A laser diode gives off 10.6 W of heat in a small ducted housing, and this part must pass it to the air. It is also the module's frame. Datum: beam axis at the part's top face; z up.
- The diode sits in a copper sleeve, 15.96 mm across and 40 long, put in from above. Its collar stops on the top face. A screw from the right holds it at z = −4.
- A fan above blows about 1.7 L/s straight down.
- Duct: x = ±22, y = ±20.5, down to z = −56.
- Fan studs above and a shield below are held by M3 threads on a 32 mm square.
- The housing's left wall, at x = −22, carries the part by M3 screws at z = −12.4 and −44.4.
- A temperature bead, 2 × 5 mm, sits near the sleeve.
- The light leaves downward along the axis.
- Room air up to 30 °C; 1,500 a year.

The air moves straight down, so the fins should run the same way. That makes the part an extrusion: 6063-T6, sawn 54 mm long and anodised.

A 22 mm hub surrounds the sleeve with 3 mm of wall. Its bore is reamed to 16 mm, which leaves 0.04 mm for thermal paste, and goes right through for the beam. Fins 1.4 mm thick stand about 4 mm apart. With the two side webs they offer about 15,000 mm² to the air.

A spine 7 mm thick crosses the hub. Its left end reaches x = −22 and lies on the housing wall, where two M3 threads hold the module. Its right side carries the thread for the sleeve's screw. The bead's hole, 2.2 mm wide and 5 deep, is drilled into it at x = −13.

Four 7 mm columns on the 32 mm square are tapped M3 at both ends, so fan and shield need no frame of their own.

CAD program (CadQuery, mm):

```python
"""Heat sink. It is built up from its lower face on the beam axis, so the brief's z = 0 is z = 54 here.
SINK_SCREWS, SINK_Z and SINK_TOP are heights above the housing's lower edge."""

import math
import cadquery as cq

BAFFLE_T = 3.04
WALL = 2
LEAD_IN = 0.5
SHELL_W = 48
SHELL_H = 94
SINK_SCREWS = (12, 44)
FAN_T = 10
FAN_P = 32
FAN_HOLES = [(x * FAN_P / 2, y * FAN_P / 2) for y in (-1, 1) for x in (-1, 1)]
BOARD_STANDOFF = 15
CAP_STANDOFF = 8
BOARD_T = 1.6
DRIVER_Z = SHELL_H - CAP_STANDOFF - BOARD_T
FAN_Z = DRIVER_Z - BOARD_STANDOFF - FAN_T
SINK_S, SINK_H, SINK_HUB, SINK_SPINE, SINK_FIN, SINK_FINS = 40, 54, 22, 7, 1.4, (2.7, 8.1)
SINK_TOP = FAN_Z - BAFFLE_T
SINK_Z, SINK_FOOT = SINK_TOP - SINK_H, SHELL_W / 2 - WALL
SINK_BOSS, SINK_WEB, SINK_TAP, GRUB_DROP = 7, (13.7, 2), 8, 4
SENSOR_X, SENSOR_D, SENSOR_L, SENSOR_PLAY = -13, 2, 5, 0.2  # a thermistor in the heat sink stops the driver at 55 C
SLEEVE_D = 16

base = cq.Workplane("XY")
top = cq.Workplane("XY", origin=(0, 0, SINK_H))

sink = base.circle(SINK_HUB / 2).extrude(SINK_H)
sink = sink.union(
    base.center((SINK_S / 2 - SINK_FOOT) / 2, 0)
    .rect(SINK_S / 2 + SINK_FOOT, SINK_SPINE)  # its left end lies on the shell
    .extrude(SINK_H)
)
for x in SINK_FINS:
    sink = sink.union(base.pushPoints([(-x, 0), (x, 0)]).slot2D(SINK_S, SINK_FIN, 90).extrude(SINK_H))
sink = (
    sink.union(base.pushPoints([(-SINK_WEB[0], 0), (SINK_WEB[0], 0)]).rect(SINK_WEB[1], FAN_P).extrude(SINK_H))
    .union(
        base.rarray(SINK_S / 2 + SINK_WEB[0], FAN_P / 2, 2, 2)
        .slot2D(SINK_S / 2 - SINK_WEB[0], SINK_FIN)
        .extrude(SINK_H)
    )
    .union(base.pushPoints(FAN_HOLES).circle(SINK_BOSS / 2).extrude(SINK_H))
)
sink = (
    sink.edges("|Z")
    .filter(lambda e: abs(math.hypot(e.Center().x, e.Center().y) - SINK_HUB / 2) < 0.01)
    .fillet(0.5)
)

sink = sink.copyWorkplane(top).pushPoints([(0, 0)]).cskHole(SLEEVE_D, SLEEVE_D + 2 * LEAD_IN, 90)
for z in (SINK_TAP, SINK_H):
    sink = (
        sink.copyWorkplane(cq.Workplane("XY", origin=(0, 0, z)))
        .pushPoints(FAN_HOLES)
        .hole(3, SINK_TAP)  # M3
    )
sink = (
    sink.copyWorkplane(cq.Workplane("YZ", origin=(SINK_S / 2, 0, SINK_H - GRUB_DROP)))
    .pushPoints([(0, 0)])
    .hole(3, SINK_S / 2)  # M3 for the grub screw
    .copyWorkplane(cq.Workplane("ZY", origin=(-SINK_FOOT, 0, 0)))
    .pushPoints([(z - SINK_Z, 0) for z in SINK_SCREWS])
    .hole(3, SINK_TAP)  # M3 for the shell
    .copyWorkplane(top)
    .pushPoints([(SENSOR_X, 0)])
    .hole(SENSOR_D + SENSOR_PLAY, SENSOR_L)
)

result = sink
```
